Please draw the dark line that runs across the front of the electrical cabinet, under its door. It is for looks only and carries nothing. Two go on each cabinet, one 25 mm above the other, so six a year.

Take the panel's left edge, at the corner post, as datum. The panel is painted, flat aluminium. A fan frame starts 420 mm to the right, and the door's hinges begin about 160 mm above the panel's foot. The posts' front faces stand 3.5 mm ahead of the panel, and the strip should stay behind them so that nothing catches it. It sees rain, sun and a hose, and must go on without holes in the panel, which is sealed.

No load and no holes point to something that sticks on. I use black closed-cell foam with an adhesive back, which takes up no water. It is laser-cut from sheet, so six a year need no tool.

At 2 mm thick it stays 1.5 mm behind the posts' front faces. A length of 400 mm fits the 420 mm between post and fan frame. The strip is 8 mm wide, which leaves 17 mm of panel showing between the two. The corners have a 2 mm radius, since a square corner is where a stuck strip starts to peel.

CAD program (CadQuery, mm):

```python
"""Skirt strip, the dark line on the panel under the door.
The origin is the middle of its stuck face: x runs to the right, y up and z away from the panel.
On the panel that point lies 215 mm right of the left edge, and 76.5 mm (lower strip) or 101.5 mm (upper strip) above the foot."""

import cadquery as cq

STRIP = (400, 8)
CASE_SEAL_T = 2

result = (
    cq.Workplane("XY")
    .rect(*STRIP)
    .extrude(CASE_SEAL_T)
    .edges("|Z")
    .fillet(2)
)
```
